The face of a guide robot is a dark window: red lamps behind it draw eyes and a mouth, and nothing else may show. This part is that window.

It lies in a recess in the head's front, on a black mask 1.5 mm thick to which it is bonded. From the head's skin to the mask there are 2.1 mm, and the outside must continue the head's curve. Seen from the front the recess is a rounded shield, about 145 mm wide and 166 mm high, widest a little above its middle. Its sides converge towards a point 34 mm behind the neck's axis, roughly 190 mm behind the face. At the top the recess has a short flat.

Visitors touch it and cleaners wipe it, and a hand may push hard on the head just above it. No gate mark may show on the face. We need 600 a year.

The lamps must shine through and hands must not crack it, so the visor is smoked polycarbonate, injection moulded. It is 2 mm thick, which leaves 0.1 mm for the bond to the mask.

Its outer face is the head's own surface, so reflections run across the joint without a step. The edge stands 0.4 mm inside the recess all round and leans with the recess's sides. Cut straight back instead, it would run out into a thin feather where the face curves away at the sides, which would chip and mould badly.

At the top the edge has a short flat through the full wall, to match the recess. The mould's gate feeds the visor there: the melt enters a full section, and the trimmed mark disappears in the joint.

The visor has no holes, clips or ribs. Any of them would show as a shadow when the lamps are lit, and the bond to the mask already carries it all round the lamps' windows.

The model, in build123d:

```python
"""Visor, in the robot's place: it faces -y, z counts up from the floor, and the neck's axis stands at x = 0, y = 56."""

import math
from bisect import bisect
from collections import namedtuple
from functools import cache
from itertools import accumulate
from build123d import *

SEAM = 0.4
DRAFT = 1.0
HEAD = [(1284, 76, -93, 104, (2.8, 2.3), 20), (1352, 88, -102, 133, (2.9, 2.4), 38),
        (1400, 95, -105, 152, (3.0, 2.5), 48), (1500, 93, -98, 156, (3.0, 2.5), 48)]
HEAD_ENDS = dict(start=36, end=66)
VISOR = [(0, 1463), (34, 1460), (58, 1447), (70, 1420), (73, 1385), (70, 1345), (60, 1316), (38, 1299), (0, 1295)]
VISOR_APEX = (0, 90, 1380)  # its edge leans toward this point, so that it has no feather
VISOR_LAND = 1.0  # off the top of visor, mask and recess: a flat through the visor's whole wall takes the gate, inside the seam
VISOR_T = 2.0
UP = (0, 0, 1)
FRONT = (0, -1, 0)


def sin(degrees):
    return math.sin(math.radians(degrees))


def cos(degrees):
    return math.cos(math.radians(degrees))


def tan(degrees):
    return math.tan(math.radians(degrees))


def section(x, y0, y1, z0, z1, n, mid, slope):
    """The outline across X at x: y0 to y1 wide at height mid, z0 to z1 high. n: 2 an ellipse, 3 full; (above, below). Both halves lean in from mid by slope."""
    y, half, edges = (y0 + y1) / 2, (y1 - y0) / 2, []
    for high, power in zip((z1 - mid, z0 - mid), n):
        lean = min(slope * abs(high), 0.6 * half)
        turns = [k * math.pi / 400 for k in range(401)]
        rise = [abs(math.sin(t)) ** (2 / power) if 0 < k < 400 else 0 for k, t in enumerate(turns)]
        fine = [(y + (half - lean * r) * math.copysign(abs(math.cos(t)) ** (2 / power), math.cos(t)), mid + high * r) for t, r in zip(turns, rise)]
        run = [0, *accumulate(math.dist(a, b) for a, b in zip(fine, fine[1:]))]
        spots = [(bisect(run, s := run[-1] * k / 12) - 1, s) for k in range(1, 12)]
        points = [fine[0], *([a + (b - a) * (s - run[i]) / (run[i + 1] - run[i]) for a, b in zip(fine[i], fine[i + 1])] for i, s in spots), fine[-1]]
        ways = [Vector(0, -lean, way * high).normalized() * (run[-1] / 12) for way in (1, -1)]
        edges.append(Edge.make_spline([Vector(x, *p) for p in points], ways, parameters=list(range(13)), scale=False))
    return Wire(edges)


def domed(row, depth):
    """Rows that close an end over depth."""
    x, y0, y1, z0, z1, n, mid = row
    return [(x + depth * (1 - math.sqrt(1 - f * f)), y0 * f, y1 * f, mid + (z0 - mid) * f, mid + (z1 - mid) * f, n, mid) for f in (0.12, 0.2, 0.3, 0.4, 0.5, 0.6, 0.7, 0.8, 0.87, 0.93, 0.97, 0.99, 1)]


def even(rows):
    """Rows at even steps, on curves that pass through the given ones and never overshoot them."""
    flat = [(*r[:5], *(r[5] if isinstance(r[5], tuple) else (r[5], r[5])), r[6]) for r in rows]
    steps = [math.hypot(b[0] - a[0], max(abs(v - u) for u, v in zip(a[1:5], b[1:5]))) for a, b in zip(flat, flat[1:])]
    rates = [[(v - u) / h for u, v in zip(a, b)] for a, b, h in zip(flat, flat[1:], steps)]
    slopes = [rates[0], *([2 * p * q / (p + q) if p * q > 0 else 0 for p, q in zip(a, b)] for a, b in zip(rates, rates[1:])), rates[-1]]
    out, count = [], min(max(round(sum(steps) / 15), 8), 28)
    for i in range(count):
        s, k = i * sum(steps) / (count - 1), 0
        while k < len(steps) - 1 and s > steps[k]:
            s, k = s - steps[k], k + 1
        t, h = s / steps[k], steps[k]
        r = [(1 + 2 * t) * (1 - t) ** 2 * a + t * (1 - t) ** 2 * h * p + t * t * (3 - 2 * t) * b + t * t * (t - 1) * h * q for a, b, p, q in zip(flat[k], flat[k + 1], slopes[k], slopes[k + 1])]
        out.append((*r[:5], (r[5], r[6]), r[7]))
    return out


def laid(rows, depth=0.0, start=None, end=None):
    """Even rows, sunk by depth under the skin; start and end: the depths of the domes that close them."""
    rows = [(x, -half, half, z0, z1, n, mid) for x, half, z0, z1, n, mid in rows]
    if start:
        rows = domed(rows[0], start) + rows[1:]
    if end:
        rows = rows[:-1] + domed(rows[-1], -end)[::-1]
    rows, out = even(rows), []
    for k, row in enumerate(rows):
        a, b = rows[max(k - 1, 0)], rows[min(k + 1, len(rows) - 1)]
        leans = [math.atan2((b[i] - a[i]) * way, b[0] - a[0]) for i, way in ((2, 1), (3, -1), (4, 1))]
        shift = depth * sum(map(math.sin, (leans[0], *leans))) / 4
        half, low, high = ((depth - shift * math.sin(lean)) / math.cos(lean) for lean in leans)
        out.append((row[0] + shift, row[1] + half, row[2] - half, row[3] + low, row[4] - high, *row[5:]))
    return out


def body(rows, depth=0.0, draft=1.5, on=Plane.XY, **ends):
    """A smooth solid along X through rows (x, half width, z0, z1, fullness, seam); with depth, what lies so far under its skin."""
    skin = laid(rows, **ends)
    near = [(skin[max(k - 1, 0)], skin[min(k + 1, len(skin) - 1)]) for k in range(len(skin))]
    steep = [min(math.hypot(1, (b[2] - a[2]) / (b[0] - a[0])), 4) for a, b in near]
    return Solid.make_loft([on * section(*r, tan(draft) * s) for r, s in zip(laid(rows, depth, **ends), steep)])


def standing(rows):
    return [(z, half, -rear, -front, n, -seam) for z, half, front, rear, n, seam in rows]


UPRIGHT = Plane((0, 0, 0), x_dir=UP, z_dir=FRONT)


@cache
def head_body(depth=0.0):
    return body(standing(HEAD), depth, on=UPRIGHT, **HEAD_ENDS)


def spot(solid, start, way):
    """Where a ray from inside a body leaves it, and the skin's normal there."""
    ray = Axis(start, way)
    return max((hit for face in solid.faces() for hit in face.find_intersection_points(ray)), key=lambda hit: hit[0].dot(ray.direction))


def slab(x0, x1, y0, y1, z0, z1):
    return Solid.make_box(x1 - x0, y1 - y0, z1 - z0, Plane((x0, y0, z0)))


def both(points, axis=0):
    """Half an outline and its mirror image."""
    return [*points, *((-a, b) if axis == 0 else (a, -b) for a, b in points[-2:0:-1])]


def loop(points, grow=0.0):
    """A smooth closed outline through points, moved out by grow."""
    turn = math.copysign(1, sum(a[0] * b[1] - a[1] * b[0] for a, b in zip(points, points[1:] + points[:1])))
    line = Edge.make_spline([Vector(*p) for p in points], periodic=True)
    steps = [line.param_at_point(Vector(*p)) if k else 0 for k, p in enumerate(points)]
    return Wire([Edge.make_spline([Vector(*p) + (line % u).cross(Vector(UP)) * grow * turn for p, u in zip(points, steps)], periodic=True)])


Moulding = namedtuple("Moulding", "skin room side slides", defaults=[()])  # what the cavity leaves, what the core takes, the cavity's side of the parting, side cores


def inlay(outer, inner, patch, side):
    """A cover between two skins, as large as patch."""
    with BuildPart() as room:
        add(slab(-600, 600, -600, 600, -100, 1600))
        add(patch - inner, mode=Mode.SUBTRACT)
    return Moulding(outer, room.part, side)


FACING = Plane.XZ  # x across, y up, normal to the front


def visor_patch(grow=0.0):
    apex = Vector(VISOR_APEX)
    rays = [spot(head_body(), (x, 0, z), FRONT)[0] - apex for x, z in both(VISOR)]
    ends = [FACING.offset(-y) * loop([tuple(apex + ray * (y - apex.Y) / ray.Y)[::2] for ray in rays], grow) for y in (-25, -115)]
    land = Plane(apex + rays[0], z_dir=(0, sin(DRAFT), cos(DRAFT))).offset(grow - VISOR_LAND)
    return Solid.make_loft(ends, ruled=True).split(land, Keep.BOTTOM)


@cache
def visor():
    return inlay(head_body(), head_body(VISOR_T), visor_patch(-0.5 - SEAM), slab(-200, 200, -200, -20, 1200, 1600))


moulding = visor()

with BuildPart() as part:
    add(moulding.skin)
    add(moulding.side, mode=Mode.INTERSECT)
    add(moulding.room, mode=Mode.SUBTRACT)
    for slide in moulding.slides:
        add(slide, mode=Mode.SUBTRACT)

result = part.part
```
